- Driven wheel of a compound gear in a servo. Datum: its pin's axis, with z = 0 the lowest plane it may use; mm.
- Driver: steel pinion, 11 teeth, module 0.3, shift +0.4, 20°, 9 away, z −0.5 to 1.9. Ratio 49:11.
- A fixed tower, 7.4 diameter and 4.7 high, stands on the same axis and holds the pin. The gear turns over it.
- The wheel carries a steel pinion whose teeth start at z 6.9. Its spigot is 3.23 diameter and 2.1 long, and its end runs on the tower's top with 0.1 of float.
- Another pinion, 6.94 across, turns 9 away above z 2.0. A wheel passes overhead at z 7.5.
- Stall torque 0.17 N m, 511 rpm, reversing, greased, to 70 °C.
- Yearly need: 50,000.

The teeth have to sit low, beside their driver, while the steel pinion starts 6.9 mm up, above a tower on the same axis. A flat wheel can't join the two, so this one is a hat.

The crown is 10 mm outside and 8 mm inside. That clears the tower by 0.3 mm and the neighbouring pinion by 0.5 mm, and leaves a 1 mm wall. The top web is 2 mm thick, which gives the spigot its press length. The spigot then stands 0.1 mm proud inside, so steel runs on the tower and not the brass web. The 3.2 mm bore is 0.03 tight, with a small lead-in at the top.

The 49 teeth have a shift of −0.4 to keep the 9 mm centres. At stall they carry 0.17 / 0.00735 = 23 N. On a 1.5 mm face that is about 170 MPa at the root, which brass takes. The blank is turned and hollowed from bar, then hobbed.

CAD program (CadQuery, mm):

```python
"""Second wheel. Hat-shaped, to cover the tower of the outer pin"""

import math
import cadquery as cq

LEAD_IN = 0.3
WHEEL_2 = (0.3, 49, -0.4)
PRESSURE_ANGLE, BACKLASH = 20, 0.025
WHEEL_2_T = 1.5
SEAT_2_D = 3.2
HAT_D, HAT_BORE, HAT_H, HAT_WEB = 10.0, 8.0, 6.9, 2.0
EDGE = 0.1


def tip_d(gear):
    module, teeth, shift = gear
    return module * (teeth + 2 + 2 * shift)


def root_d(gear):
    return tip_d(gear) - 4.5 * gear[0]


def tooth_outline(gear):
    """Involute spur gear with round roots and a tooth on +X."""
    module, teeth, shift = gear
    alpha, pitch = math.radians(PRESSURE_ANGLE), 2 * math.pi / teeth
    base, root, tip = module * teeth / 2 * math.cos(alpha), root_d(gear) / 2, tip_d(gear) / 2
    half_tooth = (math.pi / 2 + 2 * shift * math.tan(alpha) - BACKLASH / module) / teeth + math.tan(alpha) - alpha

    def polar(radius, angle):
        return radius * math.cos(angle), radius * math.sin(angle)

    def flank(radius, side, centre):
        roll = math.acos(base / radius)
        return polar(radius, centre + side * (half_tooth - math.tan(roll) + roll))

    foot = root + 0.3 * module
    radii = [foot + (tip - foot) * (k / 4) ** 1.5 for k in range(5)]
    outline = cq.Workplane("XY").moveTo(*flank(foot, -1, 0))
    for centre in (k * pitch for k in range(teeth)):
        outline = (
            outline
            .spline([flank(r, -1, centre) for r in radii[1:]], includeCurrent=True)
            .threePointArc(polar(tip, centre), flank(tip, 1, centre))
            .spline([flank(r, 1, centre) for r in radii[-2::-1]], includeCurrent=True)
            .threePointArc(polar(root, centre + pitch / 2), flank(foot, -1, centre + pitch))
        )
    return outline.close()


result = (
    cq.Workplane("XY")
    .circle(HAT_D / 2)
    .extrude(HAT_H)
    .faces(">Z")
    .edges()
    .chamfer(LEAD_IN)
    .union(tooth_outline(WHEEL_2).extrude(WHEEL_2_T))
    .cut(cq.Workplane("XY").circle(HAT_BORE / 2).extrude(HAT_H - HAT_WEB))
    .faces(">Z")
    .workplane(origin=(0, 0, HAT_H))
    .cskHole(SEAT_2_D, SEAT_2_D + 2 * EDGE, 90)
)
```
